- Covers the wheeled foot of a load port, on the operator's side. It bears none of the port's weight.
- Measured in mm with the foot level: x from the middle, y towards the tool, z from the floor under the wheels.
- Beneath it: wheels 50 × 20 at x ±152.5, y -53 and -353; rails 35 wide, top at z 47; a crossbar at y -192 to -152, top at z 39.
- It rests over the rails at x ±152.5, y -215 and -300, on bosses 16 across that are glued under its top. An M4 screw from below holds each.
- Two legs, 25 wide, come down at x ±152.5, y -140 to -92. The foot swings 12° on them about y -116, z 36.
- Pins 10 across at that pivot, and M8 screws with 13 mm heads at y -132 and -100, go in from the sides at z 36. Pins 6 across go in from the sides too, at y -116, z 19.
- Behind the legs, the room ends at z 62.
- Wiped with isopropanol.
- 600 a year; tooling for the whole port is limited to 30,000 dollars.

The cover is a large, thin shell at 600 a year. A steel injection mould would eat much of the tooling money, so I vacuum form it from ABS and trim it. The shape follows from that: an open underside, a nominal wall of 3, flanks drafted by about 3° and rounded edges.

- Two housings rise to z 60 over the wheels. Inside, 7 stays free above each wheel, and 10 above the rails for the supports. Outside, 2 remains under the legs.
- Between them the top falls towards the front, from 59.5 to 33. It still clears the crossbar.
- The lower edge is at z 23, off the floor. The 6 mm pins go in under it with 1 free, so it may not come lower.
- Windows of 31 × 58 pass the legs, with 3 free on each side and extra length for the 12° swing.
- Side holes of 11 pass the pivot pins, and holes of 15 the screw heads. The foot can so be pinned and locked with the cover on.
- The middle has two rows of eight slots, 67 × 14, with rounded edges.

CAD program (CadQuery, mm):

```python
"""Foot cover."""

import cadquery as cq

SIDES = (-1, 1)
FORMED_WALL = 3
FRAME_W = 472
FRAME_TOP = 1376
LEG_X = 152.5
LEG_T = 25
LEG_FRONT = -140
LEG_HEEL = -92
PIVOT = (-116, 49)
FOOT_PIVOT_Z = 36
PIVOT_D = 10
LOCK_ARM = 16
LOCK_Y = PIVOT[0] - LOCK_ARM
FLAT_LOCK_Y = PIVOT[0] + LOCK_ARM
FOOT_W, FOOT_FRONT, FOOT_BACK, FOOT_BOTTOM, FOOT_TOP, FOOT_R = 372, -390, -2, 23, 60, 35
DISH_W, DISH_FROM, DISH_TOP, DISH_FRONT, DISH_LOW = 250, -92, FOOT_TOP - 0.5, FOOT_FRONT + 1, 33
VENT_L, VENT_W, VENT_X, VENT_FIRST, VENT_PITCH, VENT_ROWS, VENT_EDGE_R = 67, 14, 46.5, -169, 27, 8, 2
VENTS = [(s * VENT_X, VENT_FIRST - k * VENT_PITCH) for s in SIDES for k in range(VENT_ROWS)]
LEG_WINDOW, LEG_WINDOW_Y = (LEG_T + 6, LEG_HEEL - LEG_FRONT + 10, 3.5), PIVOT[0] - 2.5
PIN_WAYS = [(LOCK_Y, 15), (PIVOT[0], PIVOT_D + 1), (FLAT_LOCK_Y, 15)]  # lock screws and pivot pins go in through the cover's sides
FOOT_RAIL_Z = (12, 47)


def outline(*corners):
    """A wire through corners (u, v) or (u, v, radius)."""
    wire = cq.Wire.makePolygon([cq.Vector(*corner[:2]) for corner in corners], close=True)
    for u, v, radius in (corner for corner in corners if len(corner) == 3):
        nearest = min(wire.Vertices(), key=lambda vertex: (vertex.Center() - cq.Vector(u, v)).Length)
        wire = wire.fillet2D(radius, [nearest])
    return wire


def inset(wire, by):
    return cq.Sketch().face(wire.offset2D(-by, "intersection")[0] if by else wire)


def pressed_form(side, plan, radius, wall):
    """A body of a formed cover, or the room in it: a side outline, narrowed by a drafted one, with its flanks' edges rounded."""
    across = cq.Workplane("XZ", origin=(0, FRAME_TOP, 0)).placeSketch(inset(plan, wall)).extrude(2 * FRAME_TOP)
    return (
        cq.Workplane("YZ", origin=(-FRAME_W, 0, 0))
        .placeSketch(inset(side, wall))
        .extrude(2 * FRAME_W)
        .intersect(across)
        .faces("<X or >X")
        .edges("not <Z")
        .fillet(radius - wall)
    )


def foot_form(wall):
    """Two wheel housings, and a dish between them that falls to the front."""
    housing = outline((FOOT_FRONT - 1, 0), (FOOT_BACK + 1, 0), (FOOT_BACK - 2, FOOT_TOP, FOOT_R), (FOOT_FRONT + 2, FOOT_TOP, FOOT_R))
    dish = outline((FOOT_FRONT - 0.5, 0), (FOOT_BACK + 0.5, 0), (FOOT_BACK - 2.5, DISH_TOP, FOOT_R), (DISH_FROM, DISH_TOP, 100), (DISH_FRONT, DISH_LOW, 5))
    across = outline((DISH_W / 2 - 1, -10), (FOOT_W / 2 + 1.5, -10), (FOOT_W / 2 - 3, FOOT_TOP + 10), (DISH_W / 2 + 3.5, FOOT_TOP + 10))

    right = pressed_form(housing, across, 9, wall)
    form = cq.Workplane("YZ", origin=(-LEG_X, 0, 0)).placeSketch(inset(dish, wall)).extrude(2 * LEG_X)
    dish_body = form.val()

    def is_crease(edge, s):
        """Whether an edge runs where the housing on side s meets the dish."""
        centre = edge.Center()
        if s * centre.x < DISH_W / 4 or centre.z <= wall + 1:
            return False
        middle = cq.Vertex.makeVertex(*edge.positionAt(0.5).toTuple())
        return dish_body.distance(middle) < 0.01

    for s, body in zip(SIDES, (right.mirror("YZ"), right)):
        form = form.union(body)
        form = form.edges().filter(lambda edge: is_crease(edge, s)).fillet(FORMED_WALL + wall)
    return form


piece = foot_form(0).cut(foot_form(FORMED_WALL))
piece = piece.intersect(
    cq.Workplane("XY", origin=(0, 0, FOOT_BOTTOM)).rect(2 * FRAME_W, 2 * FRAME_W).extrude(2 * FOOT_TOP)
)

piece = piece.cut(
    cq.Workplane("XY", origin=(0, 0, FOOT_BOTTOM))
    .pushPoints(VENTS)
    .slot2D(VENT_L, VENT_W)
    .extrude(FOOT_TOP - FOOT_BOTTOM)
)
dish = max(
    (face for face in piece.faces().vals() if len(face.innerWires()) == len(VENTS)),
    key=lambda face: face.Center().z,
)
piece = piece.newObject([edge for wire in dish.innerWires() for edge in wire.Edges()]).fillet(VENT_EDGE_R)

window_w, window_h, window_r = LEG_WINDOW
piece = piece.cut(
    cq.Workplane("XY", origin=(0, 0, FOOT_RAIL_Z[1]))
    .pushPoints([(s * LEG_X, LEG_WINDOW_Y) for s in SIDES])
    .rect(window_w, window_h)
    .extrude(FOOT_TOP + 1 - FOOT_RAIL_Z[1])
    .edges("|Z")
    .fillet(window_r)
)
for s in SIDES:
    for y, d in PIN_WAYS:
        piece = piece.cut(
            cq.Workplane("YZ", origin=(s * (FOOT_W / 2 + 1), y, FOOT_PIVOT_Z))
            .circle(d / 2)
            .extrude(-s * 3 * FORMED_WALL)
        )

result = piece
```
